Design the forearm of a welding robot, at most 125 mm high. Datum: the roll axis, and the end face of the hub behind; sizes are ahead, right and up.

The hub's 80 mm end enters 2 mm; eight M6 on a 64 circle hold it. The wrist's gear case meets the arm 317 ahead, spanning 18 to 101 right and 52 up and down: M6 at 28 and 91 right, 44 up and down; 5 mm pins at 50 right, 45.5 up and down.

Two motors, 60 square and 86 long, lie inside. One ends at 317, centred 64 right, 7 up. The other ends at 190, 63 right, 12 down, on a gear case that bolts to the outer wall at 94 right: M5 at 202 ahead, 10 down, and 214 ahead, 5 up; 6 mm pins at 214 ahead, 10 down, and 201 ahead, 5 up. Wires enter on the axis, and their plugs must be reachable.

Bending peaks at 300 N m at the hub and 190 N m midway. Dust and spatter outside. 1,500 yearly.

The motors need a hollow link that starts round on the axis and ends as a box to one side of it. Sand-cast A356 with a core gives that shape in one light piece.

The root is 112 mm high and round, and blends into a box 83 mm wide. The walls are 5 mm, and 7 on the side toward the axis. The first 22 mm ahead of the root face stay solid for the M6 threads, apart from a 44 mm hole for the wires. The front wall is thick too, round an opening for the motor, and takes the wrist's screws and pins.

A hatch of 132 × 70 mm in the inner side gives access to the front motor's plugs. The rear motor's sockets lie 24 and 47 mm behind it, under the closed wall, so this motor goes in through the hatch with short leads plugged on, and these meet the wires there. The hatch weakens the box, but midway 190 N m still gives only about 190,000 × 54 / 2,700,000 = 3.8 MPa. A raised, milled rim carries the hatch's four M4 threads. These are 8 mm deep: at 10 mm the front two would run 0.1 mm into the wrist's inner M6 holes with their tapping drills, and 8 mm leaves 0.75 mm between.

Inside, a pad on the outer wall is milled through the hatch for the gear case, and its screws and dowels go in from outside. The casting is painted.

The part in build123d (millimetres):

```python
"""Forearm. x runs ahead along the roll axis, with the hub's end face at x = 180; y is to the left, z up."""

import math
from functools import cache
from typing import NamedTuple
from build123d import *

class Holes(NamedTuple):
    """Like holes in a face. Points are (y, z), (x, z) or (x, y), as the face looks along X, Y or Z."""

    face: str
    level: float
    points: list
    d: float
    depth: float
    kind: str = "drill"  # or tap, port (fine thread), ream, recess (flat floor), seat (bored H7, with a lead-in), groove (for an O-ring)


class Flat(NamedTuple):
    """A milled face or pocket: all that stands over the outline, up to a height, is cut away."""

    face: str
    level: float
    outline: list
    height: float


def polar(radius, angle, about=(0, 0)):
    return about[0] + radius * math.cos(math.radians(angle)), about[1] + radius * math.sin(math.radians(angle))


def circle_of(count, d, first=0.0, about=(0, 0)):
    return [polar(d / 2, first + 360 * k / count, about) for k in range(count)]


def grid(us, vs):
    return [(u, v) for k, u in enumerate(us) for v in vs[:: -1 if k % 2 else 1]]


def oblong(u0, u1, v0, v1, r=0):
    return [(u0, v0, r), (u1, v0, r), (u1, v1, r), (u0, v1, r)]


def disc(d, at=(0, 0)):
    return oblong(at[0] - d / 2, at[0] + d / 2, at[1] - d / 2, at[1] + d / 2, d / 2)


def mastering(face, level, at):
    """With an axis at zero, the two pins of its gauge enter such a hole on either side of it; its encoder is then set."""
    return Holes(face, level, [at], 4, 5, "ream")


PITCH = {3: 0.5, 4: 0.7, 5: 0.8, 6: 1, 8: 1.25, 10: 1.5, 12: 1.75}
TAP_DRILL = {3: 2.5, 4: 3.3, 5: 4.2, 6: 5, 8: 6.8, 10: 8.5, 12: 10.2}
CLEARANCE = {3: 3.4, 4: 4.5, 5: 5.5, 6: 6.6, 8: 9, 10: 11, 12: 13.5}
PORT_PITCH = 1
GLAND = (2, 1.2)
DRILL_POINT = 140
TAP_RUN_OUT = 2.5  # pitches drilled below a thread
LEAD_IN = 0.5
DRAFT = 1.5
STOCK = 3  # on cast faces that are machined
CENTRE = [(0, 0)]
FOREARM_ROOT = 178
FOREARM_END = 497
FOREARM_WALL = 5
FOREARM_ROWS = [(172, 56, -56, 56, 53, 53), (196, 56, -58, 54, 51, 52), (236, 56, -84, 36, 30, 38), (276, 55, -101, 10, 14, 22), (330, 55, -101, -15, 12, 13), (420, 53.5, -101, -18, 12, 12), (503, 52, -101, -18, 12, 12)]
FOREARM_HOLLOW, FOREARM_BORE = (200, 480), 44
HATCH_Y = -16
HATCH_PAD = oblong(333, 491, -46, 46, 8)
HATCH = oblong(346, 478, -35, 35, 10)
FOREARM_ROOT_FACE = Flat("-X", FOREARM_ROOT, oblong(-58, 58, -58, 58), 6)
FOREARM_END_FACE = Flat("+X", FOREARM_END, oblong(-103, -14, -54, 54), 6)
HATCH_FACE = Flat("+Y", HATCH_Y, oblong(331, 508, -66, 66, 11), 6)
J6_CASE_PAD = Flat("+Y", -94, oblong(366, 402, -34, 18, 11), 3)
FOREARM_MOUTH = Flat("+X", 478, oblong(-95, -29, -39, 39, 10.5), 19)
FOREARM_TAPS = Holes("-X", FOREARM_ROOT + 2, circle_of(8, 64, 22.5), 6, 14, "tap")
WRIST_TAPS = Holes("+X", FOREARM_END, grid((-91, -28), (-44, 44)), 6, 13, "tap")
WRIST_DOWELS = Holes("+X", FOREARM_END, [(-50, -45.5), (-50, 45.5)], 5, 9, "ream")
HATCH_TAPS = Holes("+Y", HATCH_Y, grid((342, 482), (-40, 40)), 4, 8, "tap")  # no deeper: the front two end close over the wrist's inner M6 holes
J6_CASE_FACES = Holes("-Y", -102, [(382, -10), (394, 5)], 11, 2.5, "recess")
J6_CASE_DOWELS = Holes("-Y", -101, [(394, -10), (381, 5)], 6, 10, "ream")  # they line the case up with the wrist
FOREARM_CUTS = [
    FOREARM_ROOT_FACE, Holes("-X", FOREARM_ROOT, CENTRE, 80, 2, "seat"), FOREARM_TAPS,
    FOREARM_END_FACE, FOREARM_MOUTH, WRIST_TAPS, WRIST_DOWELS,
    HATCH_FACE, J6_CASE_PAD, HATCH_TAPS, J6_CASE_FACES, Holes("-Y", -99.5, J6_CASE_FACES.points, CLEARANCE[5], 8), J6_CASE_DOWELS, mastering("-Y", -101, (488, 0))._replace(depth=3),
]
WAYS = {"+X": (1, 0, 0), "-X": (-1, 0, 0), "+Y": (0, 1, 0), "-Y": (0, -1, 0), "+Z": (0, 0, 1), "-Z": (0, 0, -1)}
SLOPE = math.tan(math.radians(DRAFT))


def across(axis, level):
    """The sketch plane square to an axis."""
    return {"X": Plane.YZ.offset(level), "Y": Plane.XZ.offset(-level), "Z": Plane.XY.offset(level)}[axis[-1]]


def spot(face, level, point=(0, 0), toward=None):
    """A place on a face, its z pointing out of it."""
    toward = toward or ("+Y" if face[1] == "X" else "+X")
    return Plane(across(face, level).from_local_coords(tuple(point)), x_dir=WAYS[toward], z_dir=WAYS[face]).location


def rounded_corners(outline):
    """Each corner (u, v, radius) as the start, middle and end of its arc."""
    for k, (u, v, *radius) in enumerate(outline):
        here, r = Vector(u, v), radius[0] if radius else 0
        a, b = ((Vector(*other[:2]) - here).normalized() for other in (outline[k - 1], outline[(k + 1) % len(outline)]))
        half = math.radians(a.get_angle(b)) / 2
        yield (here + a * (r / math.tan(half)), here + (a + b).normalized() * (r / math.sin(half) - r), here + b * (r / math.tan(half))) if r else (here,)


def profile(outline, plane=Plane.XY):
    """The face inside a polygon with rounded corners."""
    corners, edges = list(rounded_corners(outline)), []
    for corner, following in zip(corners, corners[1:] + corners[:1]):
        if len(corner) == 3:
            edges.append(Edge.make_three_point_arc(*corner))
        if (following[0] - corner[-1]).length > 1e-6:
            edges.append(Edge.make_line(corner[-1], following[0]))
    return plane * Face(Wire(edges))


def inset(outline, by):
    """An anticlockwise outline, moved inward."""
    moved = []
    for k, (u, v, r) in enumerate(outline):
        here = Vector(u, v)
        a, b = (here - Vector(*outline[k - 1][:2])).normalized(), (Vector(*outline[(k + 1) % len(outline)][:2]) - here).normalized()
        point = here + Vector(-a.Y - b.Y, a.X + b.X) * (by / (1 + a.dot(b)))
        moved.append((point.X, point.Y, max(r - math.copysign(1, a.cross(b).Z) * by, 0)))
    return moved


def prism(outline, axis, start, end, taper=0, mode=Mode.ADD):
    """Extrudes an outline along an axis; with a taper it narrows toward its end."""
    way = Vector(WAYS["+" + axis]) * math.copysign(1, end - start)
    face = profile(outline, across(axis, start))
    return extrude(face if face.normal_at().dot(way) > 0 else -face, abs(end - start), taper=taper, mode=mode)


def drafted(outline, axis, start, parting, end, mode=Mode.ADD):
    """A prism with draft to both sides of a parting."""
    with BuildPart(mode=Mode.PRIVATE) as both:
        prism(outline, axis, parting, start, DRAFT)
        prism(outline, axis, parting, end, DRAFT)
    add(both.part, mode=mode)


def spin(section, mode=Mode.ADD):
    """Revolves (diameter, z) points about z."""
    return revolve(profile([(d / 2, z) for d, z in section], Plane.XZ), Axis.Z, mode=mode)


def thread_of(holes):
    """Pitch and tap drill."""
    return (PORT_PITCH, holes.d - PORT_PITCH) if holes.kind == "port" else (PITCH[holes.d], TAP_DRILL[holes.d])


def ream_drill(d):
    return d - (0.2 if d < 13 else 0.25)


def hole_section(holes):
    """(diameter, z) round one hole, below its face."""
    d, depth = holes.d, holes.depth
    point = math.tan(math.radians(90 - DRILL_POINT / 2)) / 2
    if holes.kind == "groove":
        return [(d - 2 * GLAND[0], 0), (d, 0), (d, -depth), (d - 2 * GLAND[0], -depth)]
    if holes.kind in ("tap", "port"):
        pitch, core = thread_of(holes)
        floor = depth + TAP_RUN_OUT * pitch
        return [(0, 0), (d, 0), (d, -depth), (core, -depth), (core, -floor), (0, -floor - core * point)]
    if holes.kind == "ream":
        core = ream_drill(d)
        return [(0, 0), (d, 0), (d, -depth), (core, -depth), (core, -depth - 1), (0, -depth - 1 - core * point)]
    if holes.kind == "seat":
        return [(0, 0), (d + 2 * LEAD_IN, 0), (d, -LEAD_IN), (d, -depth), (0, -depth)]
    return [(0, 0), (d, 0), (d, -depth), (0, -depth - d * point * (holes.kind == "drill"))]


def machine(cuts):
    """Cuts flats and holes out of the piece that is being built."""
    for cut in cuts:
        if isinstance(cut, Flat):
            prism(cut.outline, cut.face[1], cut.level, cut.level + cut.height * int(cut.face[0] + "1"), mode=Mode.SUBTRACT)
        else:
            hole = spin(hole_section(cut), Mode.PRIVATE)
            add([spot(cut.face, cut.level, point) * hole for point in cut.points], mode=Mode.SUBTRACT)


def smooth(rows, count):
    """Rows at even steps on curves through the given ones, which never overshoot them."""
    spans = [math.hypot(b[0] - a[0], b[1] - a[1]) for a, b in zip(rows, rows[1:])]
    rates = [[(v - u) / h for u, v in zip(a, b)] for a, b, h in zip(rows, rows[1:], spans)]
    slopes = [rates[0], *([2 * p * q / (p + q) if p * q > 0 else 0 for p, q in zip(a, b)] for a, b in zip(rates, rates[1:])), rates[-1]]
    out = []
    for i in range(count):
        s, k = i * sum(spans) / (count - 1), 0
        while k < len(spans) - 1 and s > spans[k]:
            s, k = s - spans[k], k + 1
        t, h = s / spans[k], spans[k]
        out.append([(1 + 2 * t) * (1 - t) ** 2 * a + t * (1 - t) ** 2 * h * p + t * t * (3 - 2 * t) * b + t * t * (t - 1) * h * q for a, b, p, q in zip(rows[k], rows[k + 1], slopes[k], slopes[k + 1])])
    return out


def limb(rows, axis, wall=0, mode=Mode.ADD):
    """Lofts a link through its rows. Its two broad sides are crowned, which is their draft."""
    sections = []
    for k, (at, half, outer, inner, r_outer, r_inner) in enumerate(rows):
        before, after = rows[max(k - 1, 0)], rows[min(k + 1, len(rows) - 1)]
        walls = [wall and wall * math.hypot(1, (after[i] - before[i]) / (after[0] - before[0])) for i in (1, 2, 3)]
        half, outer, inner = half - walls[0], outer + walls[1], inner - walls[2]
        r_outer, r_inner, lean = max(r_outer - wall, 3), max(r_inner - wall, 3), half * SLOPE
        points = [(0, outer, 0), (half, outer + lean, r_outer), (half, inner - lean, r_inner), (0, inner, 0), (-half, inner - lean, r_inner), (-half, outer + lean, r_outer)]
        sections.append(profile(points if axis == "Z" else [(y, w, r) for w, y, r in points], across(axis, at)))
    return loft(sections, mode=mode)


@cache
def forearm_body():
    with BuildPart() as body:
        limb(smooth(FOREARM_ROWS, 24), "X")
        with BuildPart():
            prism(HATCH_PAD, "Y", -30, HATCH_Y + STOCK)
            drafted(oblong(HATCH_PAD[0][0], HATCH_PAD[1][0], -40, HATCH_Y + STOCK), "Z", -60, 0, 60, Mode.INTERSECT)
        drafted(oblong(FOREARM_ROOT - 4, FOREARM_END + 4, -120, 80), "Z", -60, 0, 60, Mode.INTERSECT)
    return body.part


@cache
def forearm_room():
    start, end = FOREARM_HOLLOW
    with BuildPart() as room:
        limb([(x, half, outer, inner - 2, *radii) for x, half, outer, inner, *radii in smooth(FOREARM_ROWS, 24)], "X", FOREARM_WALL)
        prism(oblong(-120, 80, -60, 60), "X", start, end, mode=Mode.INTERSECT)
        prism(inset(J6_CASE_PAD.outline, 3), "Y", -100, J6_CASE_PAD.level + 2, mode=Mode.SUBTRACT)
        prism(disc(FOREARM_BORE), "X", FOREARM_ROOT - 6, start + 1)
        prism(HATCH, "Y", -40, HATCH_Y + 5)
    return room.part


with BuildPart() as forearm:
    add(forearm_body())
    add(forearm_room(), mode=Mode.SUBTRACT)
    machine(FOREARM_CUTS)

result = forearm.part
```
